- Four of these tie the upper edge of a robot's plastic skin to a flat cover sheet inside it.
- Datums: the cover's underside, and the upright seat on the skin's side.
- Cover: 3 mm sheet with a 4.5 mm hole, 15 mm from the seat. An M4 screw comes down through it. Once the cover is on, no spanner reaches below.
- Skin, at two places: a 10 mm boss with an M4 thread, its axis level and 14 mm below the cover.
- Skin, at the other two: a 4 mm tapered guide pin on that same axis, which must slide in and out when the skin is removed. Its collar, 3 mm thick and 7 mm across flats, bears on the upright's seat.
- Load: 25 N at that axis, in or out, when someone leans on the skin.
- Indoors.
- Needed: 2,000 a year.

Two faces at a right angle with a hole in each call for a bent angle, so I cut it from 2 mm DC01 sheet and bend it once. It is 18 mm wide, with a 24 mm foot under the cover and a 22 mm upright.

The upright has a 4.5 mm hole, 14 mm from the foot's seat. It passes an M4 screw at two places and takes the 4 mm guide pin at the other two, so one bracket serves all four. At the pins a push comes in through the collar; outward they slide freely, as they must, so there the bracket holds no pull.

The foot's hole is 5.4 mm, for a self-clinching M4 nut; the cover's screw then needs no spanner below. A plain steel nut of this kind wants sheet no harder than about 150 HB, which is why I don't use S355: under 3 mm thick, at 510 to 680 MPa, it has about 150 to 200 HB, and the nut might seat badly and turn with its screw. DC01, at 270 to 410 MPa, has about 80 to 120 HB.

A push of 25 N at 14 mm gives 350 N mm. Across the nut's hole, 12.6 mm of width remains, or 8.4 mm³, and the stress is 42 MPa, under a third of the 140 MPa that DC01 bears at least before it yields. The inner bend radius equals the thickness.

CAD program (CadQuery, mm):

```python
"""Top bracket, drawn upside down: the foot's seat, against the cover's underside, lies at z = 0, and +z points down in use.
The upright's seat on the skin's side lies at y = 0. Two brackets are screwed to the skin; two stay on the cover and take the skin's guide pins."""

import cadquery as cq

BRACKET_W = 18
BRACKET_T = 2  # DC01 sheet, soft enough for the clinch nut
BRACKET_FOOT = 24
BRACKET_HOLE_Y = 15
TOP_BRACKET_H, TOP_HOLE_Z = 22, 14
CLEAR = {3: 3.4, 4: 4.5, 5: 5.5, 6: 6.6, 8: 9}
CLINCH = {4: (5.4, 7.9, 2), 8: (10.5, 12.7, 5.5)}  # shank, body, height


def folded(foot, height, t, width):
    """An angle of sheet, t thick; the inner bend radius is t."""
    return (
        cq.Workplane("YZ")
        .polyline([(0, 0), (foot, 0), (foot, t), (t, t), (t, height), (0, height)])
        .close()
        .extrude(width / 2, both=True)
        .edges(cq.selectors.NearestToPointSelector((0, t, t)))
        .fillet(t)
        .edges("|X and <Y and <Z")
        .fillet(2 * t)
    )


bracket = (
    folded(BRACKET_FOOT, TOP_BRACKET_H, BRACKET_T, BRACKET_W)
    .faces("<Z")
    .workplane(origin=(0, BRACKET_HOLE_Y, 0))
    .hole(CLINCH[4][0])  # takes an M4 clinch nut
    .faces("<Y")
    .workplane(origin=(0, 0, TOP_HOLE_Z))
    .hole(CLEAR[4])
)

result = bracket
```
